The fork carries a robot's tilting wrist and turns with the roll axis; from the point where roll axis x and tilt axis y cross, a reducer output meets it at x = −305 (124 mm register, eight M8 on 84, 6 mm dowel), with a 42 mm shaft bearing inside. Its neck houses mitre gears behind a cover at x = −138 (100 mm spigot, four M5 on 120); two 56 mm bearing cartridges enter at x = −249 and −179, seated at y = −65, and drive two belts between y = −71 and −115, with M8 tensioners at x = −62 and −109, z = 15.5. A 90 mm bearing at y = −71 to −61 carries one side of the tilting unit, and a separate arm, on six M10 and two 10 mm dowels at x = −180, y = 83, the other; under the neck, an M10 zeroing gauge at x = −300, z = −90 reaches back to a notched pin on the reducer's case; roll peaks at 650 N m, the width must stay within ±150 mm, and 1,500 are needed a year.

Gear room, belt room and bearing seats have to stay in line, so I cast them as one piece in A356, in sand, and mill it from four sides. Only one cheek belongs to the casting. The tilting unit slides in from the open side, and the separate arm then closes it.

The neck is 164 mm across. Its gear chamber is 140 mm high but only 104 mm wide, because the thicker side wall gives each cartridge a seat from y = −52 to −65.

The cheek is a tray, open outward from y = −69 to −106, so both belts can be fitted from outside. Its 18 mm rim holds the M5 threads for a belt cover.

Eight M8 at 17 kN each on a 42 mm radius, with 0.12 friction, hold 685 N m against the 650 peak. That is close, so the dowel matters.

The model, in CadQuery:

```python
"""Fork. The origin is where the roll and tilt axes cross. A4 is the roll axis, A5 the tilt axis, A6 the tool's own."""

import math
import cadquery as cq

WAYS = {"+X": (1, 0, 0), "-X": (-1, 0, 0), "+Y": (0, 1, 0), "-Y": (0, -1, 0), "+Z": (0, 0, 1), "-Z": (0, 0, -1)}


def facing(way, x=0, y=0, z=0):
    """The plane through a point that looks along an axis."""
    return cq.Plane(cq.Vector(x, y, z), cq.Vector(*WAYS["+Y" if "X" in way else "+X"]), cq.Vector(*WAYS[way]))


def spots(plane, *points):
    return [cq.Plane(plane.toWorldCoords(p), plane.xDir, plane.zDir) for p in points]


def polar(radius, angle):
    return radius * math.cos(math.radians(angle)), radius * math.sin(math.radians(angle))


def ring(plane, circle, count, start=0):
    return spots(plane, *[polar(circle / 2, start + 360 * k / count) for k in range(count)])


def corners(plane, u, v):
    return spots(plane, (u, v), (-u, v), (-u, -v), (u, -v))


def lifted(mouths, height):
    return [cq.Plane(m.origin + m.zDir * height, m.xDir, m.zDir) for m in mouths]


def behind(mouths, thickness=0):
    """The same holes, seen from the other side of a wall."""
    return [cq.Plane(m.origin - m.zDir * thickness, m.xDir, m.zDir * -1) for m in mouths]


PITCH = {3: 0.5, 4: 0.7, 5: 0.8, 6: 1, 8: 1.25, 10: 1.5, 12: 1.75, 16: 2, 20: 2.5}  # ISO 261
CLEAR = {3: 3.4, 4: 4.5, 5: 5.5, 6: 6.6, 8: 9, 10: 11, 12: 13.5, 16: 17.5, 20: 22}  # ISO 273
RUN_OUT = 3  # pitches drilled below a thread
STOCK, DRAFT = 3, 1.5  # of castings
LEAD_IN = 0.5
EASY = 0.04
ARM_L, ARM_Z = 820, 145
R4_THICK, R4_OUT, R4_OUT_D, R4_CIRCLE = 14, 30, 124, 180
R4_OUT_CIRCLE, R4_OUT_COUNT, R4_DOWEL = 84, 8, 6
A4_OUT_BORE = 38
NOTCH_ANGLE = 270  # the notch pin also dowels the case
A4_SEAT = facing("+X", 485, 0, ARM_Z)  # the roll reducer's seat, from the forearm's origin, which is ARM_L behind and ARM_Z below the fork's
B6806 = (30, 42, 7)
B6814 = (70, 90, 10)
GAUGE_THREAD = 10
GAUGE_REACH = 15
NOTCH_HEAD = 6
A5_APEX, A6_APEX = -249, -179
INNER_BELT, CARTRIDGE_SEAT = 71, 65  # from the A4 line
CARTRIDGE_D = 56
CARTRIDGE_SCREWS = (12, 35)
CROSS_AXES = [facing("-Y", x) for x in (A5_APEX, A6_APEX)]
NECK_FRONT = -138
A4_OUT = facing("+X", A4_SEAT.origin.x + R4_OUT - ARM_L)
NECK_REAR, NECK_FLOOR, NECK_BORE = A4_OUT.origin.x - 4, -292, 100
A4_GAUGE = ring(facing("+X", A4_SEAT.origin.x - ARM_L + R4_THICK + NOTCH_HEAD + GAUGE_REACH), R4_CIRCLE, 1, NOTCH_ANGLE)[0]
GAUGE_EAR_W, GAUGE_EAR_R = 20, 100  # under the neck
NECK_ROOM_W = 104
NECK_COVER_D = 136
NECK_COVER_W = 108
NECK_COVER_H = 116
CHEEK_IN, CHEEK_FLOOR, CHEEK_OUT = 57, 69, 106
CHEEK_R, CHEEK_REAR, CHEEK_CORNER, CHEEK_RIM = 68, -306, 40, 18
CHEEK_SCREWS = [(-297, 0), (59, 0)] + [(x, z) for x in (-262, -175, -88, 0) for z in (-59, 59)]
CARTRIDGE_BED, TRUNNION_PASSAGE = (142, 94), 84
TENSIONER_THROW = 6
TENSIONER_FOOT = 3
TENSIONER_AT = [(-68, 15.5), (-115, 15.5)]  # the rollers of the A5 and A6 belts; a turn of the eccentric slackens a belt by 1.2 or takes up 2
TENSIONER_SEATS = spots(facing("-Y", TENSIONER_THROW, TENSIONER_FOOT - INNER_BELT), *TENSIONER_AT)
SIDE_PAD, SIDE_PAD_SIZE = facing("+Y", -180, 83), (66, 112)
SIDE_SCREWS = spots(SIDE_PAD, *[(x, z) for x in (-22, 0, 22) for z in (-40, 40)])
SIDE_DOWELS, SIDE_DOWEL = spots(SIDE_PAD, (22, 0), (-22, 0)), (10, 28)
NECK_CLIP = facing("-Z", -222, 0, -82)
FORK_HOLES = {  # mouths, diameter, depth, kind, height over the mouth
    "A4 pilot": ([facing("-X", NECK_REAR)], R4_OUT_D, 4, "seat"),
    "A4 screw holes": (behind(ring(A4_OUT, R4_OUT_CIRCLE, R4_OUT_COUNT)), CLEAR[8], 17),
    "A4 dowel hole": (behind(ring(A4_OUT, R4_OUT_CIRCLE, 1, 180 / R4_OUT_COUNT)), R4_DOWEL, 17, "ream"),
    "tube passage": (behind([A4_OUT]), A4_OUT_BORE, 17, "sink"),
    "tube bearing seat": (behind([A4_OUT]), B6806[1], B6806[2], "seat"),
    "cover seat": ([facing("+X", NECK_FRONT)], NECK_BORE, 25, "bore"),
    "cover threads": (spots(facing("+X", NECK_FRONT), *[polar(60, a) for a in (45, 135, 225, 315)]), 5, 13, "tap"),
    "cartridge seats": (lifted(CROSS_AXES, CARTRIDGE_SEAT), CARTRIDGE_D, 26, "seat"),
    "cartridge threads": ([m for axis in lifted(CROSS_AXES, CARTRIDGE_SEAT) for m in corners(axis, *CARTRIDGE_SCREWS)], 5, 15, "tap"),
    "trunnion passage": ([facing("-Y", y=-CHEEK_FLOOR)], TRUNNION_PASSAGE, 13, "sink"),
    "tilt bearing seat": ([facing("-Y", y=-CHEEK_FLOOR)], B6814[1] + EASY, CHEEK_FLOOR - INNER_BELT + B6814[2], "seat"),
    "tensioner seats": (lifted(TENSIONER_SEATS, 1), 22, 1, "sink", 1),
    "tensioner threads": (TENSIONER_SEATS, 8, 14, "tap"),
    "belt cover threads": (spots(facing("-Y", y=-CHEEK_OUT), *CHEEK_SCREWS), 5, 14, "tap"),
    "side arm threads": (SIDE_SCREWS, 10, 22, "tap"),
    "side arm dowel holes": (SIDE_DOWELS, SIDE_DOWEL[0], SIDE_DOWEL[1] / 2, "ream"),
    "clip thread": ([NECK_CLIP], 6, 16, "tap"),  # its screw is sealed in
    "accessory threads": ([facing("+Z", x, y + side, CHEEK_R) for x, y in ((-249, -68), (-205, -58)) for side in (-6.5, 6.5)], 5, 8, "tap"),
    "breather thread": ([facing("+Z", -176, 0, 82)], 10, 18, "tap", 1),
    "gauge thread": (behind([A4_GAUGE], A4_GAUGE.origin.x - NECK_REAR), GAUGE_THREAD, 12, "tap"),
}


def disc(plane, d, height):
    return cq.Workplane(plane).circle(d / 2).extrude(height)


def block(plane, length, width, height):
    return cq.Workplane(plane).rect(length, width).extrude(height)


def rounded(length, width, corner):
    return cq.Sketch().rect(length, width).vertices().fillet(corner)


def hole_tool(d, depth, kind="drill", over=0):
    r = d / 2
    wall = [(r, over), (r, -depth)]
    if kind == "seat":
        wall = [(r + LEAD_IN + 0.2, 0.2), (r, -LEAD_IN), (r, -depth)]
    if kind == "tap":
        wall += [(r - PITCH[d] / 2, -depth), (r - PITCH[d] / 2, -depth - RUN_OUT * PITCH[d])]
    if kind == "ream":
        wall += [(r - 0.1, -depth), (r - 0.1, -depth - 1)]
    section = wall + [(0, wall[-1][1]), (0, wall[0][1])]
    return cq.Workplane("XZ").polyline(section).close().revolve(360, (0, 0, 0), (0, 1, 0)).val()


def cheek(y, height, inset=0):
    r, rear, corner = CHEEK_R - inset, CHEEK_REAR + inset, CHEEK_CORNER - inset
    return (
        cq.Workplane(facing("-Y", y=y))
        .moveTo(0, r)
        .lineTo(rear + corner, r)
        .tangentArcPoint((rear, r - corner), relative=False)
        .lineTo(rear, corner - r)
        .tangentArcPoint((rear + corner, -r), relative=False)
        .lineTo(0, -r)
        .threePointArc((r, 0), (0, r))
        .close()
        .extrude(height)
    )


def fork_body():
    body = cheek(-CHEEK_IN, CHEEK_OUT + STOCK - CHEEK_IN).faces(">Y").edges().fillet(8)
    web = cq.Workplane(facing("-Y", -224, -20)).placeSketch(rounded(152, 2 * CHEEK_R - 2, 30)).extrude(50)  # web between cheek and neck
    neck = (
        cq.Workplane("XY")
        .moveTo(NECK_REAR - STOCK, 0)
        .lineTo(NECK_REAR - STOCK, 83)
        .lineTo(-235, 82)
        .lineTo(NECK_FRONT - 10, 82)
        .tangentArcPoint((NECK_FRONT - 4, 76), relative=False)
        .lineTo(NECK_FRONT - 4, 0)
        .close()
        .revolve(360, (0, 0, 0), (1, 0, 0))
    )
    side = (
        cq.Workplane(lifted([SIDE_PAD], STOCK)[0])
        .placeSketch(
            rounded(*SIDE_PAD_SIZE, 10),
            rounded(130, 144, 16).moved(cq.Location(cq.Vector(-32, 0, -49 - STOCK))),
        )
        .loft()
    )
    cover_plane = facing("+X", NECK_FRONT + STOCK)
    cover = disc(cover_plane, NECK_COVER_D, -10).intersect(block(cover_plane, NECK_COVER_W, NECK_COVER_H, -10))
    back, front = NECK_REAR - STOCK, A4_GAUGE.origin.x
    ear = (
        cq.Workplane(facing("-Z", (back + front) / 2, 0, -76))
        .rect(front - back, GAUGE_EAR_W)
        .extrude(GAUGE_EAR_R - 76, taper=DRAFT)
    )
    return body.union(web).union(neck).union(side).union(cover).union(ear)


def fork_room():
    room = (
        cq.Workplane("XY")
        .moveTo(NECK_FLOOR + STOCK, 0)
        .lineTo(NECK_FLOOR + STOCK, 60)
        .tangentArcPoint((NECK_FLOOR + STOCK + 10, 70), relative=False)
        .lineTo(-172, 70)
        .tangentArcPoint((-162, 60), relative=False)
        .lineTo(-162, 47)
        .lineTo(-100, 47)
        .lineTo(-100, 0)
        .close()
        .revolve(360, (0, 0, 0), (1, 0, 0))
        .intersect(cq.Workplane("XY").box(800, NECK_ROOM_W, 200))
        .union(disc(facing("-X", NECK_FLOOR + 10), 27, 60))
        .union(cheek(-CHEEK_FLOOR, 70, CHEEK_RIM))
    )
    for axis in lifted(CROSS_AXES, 40):
        room = room.union(disc(axis, CARTRIDGE_D - 2 * STOCK, 40))
    return room.union(disc(facing("-Y", y=-40), TRUNNION_PASSAGE - 2 * STOCK, 40))


SKIM = STOCK + 2  # machined away above a face
fork = (
    fork_body()
    .cut(fork_room())
    .cut(disc(facing("-X", NECK_REAR), 220, SKIM))
    .cut(block(facing("+X", NECK_FRONT), NECK_COVER_W + 2, NECK_COVER_D + 2, SKIM))
    .cut(disc(facing("+X", NECK_FLOOR), NECK_BORE - 1, SKIM))
    .cut(disc(facing("-Y", y=-CHEEK_OUT), 700, SKIM))
    .cut(block(SIDE_PAD, SIDE_PAD_SIZE[0] + 10, SIDE_PAD_SIZE[1] + 10, SKIM))
    .cut(
        cq.Workplane(facing("-Y", (A5_APEX + A6_APEX) / 2, -CARTRIDGE_SEAT))
        .placeSketch(rounded(*CARTRIDGE_BED, 24))
        .extrude(SKIM)
    )
)
for mouths, *size in FORK_HOLES.values():
    tool = hole_tool(*size)
    fork = fork.cut(cq.Compound.makeCompound([tool.moved(cq.Location(mouth)) for mouth in mouths]))

result = fork
```
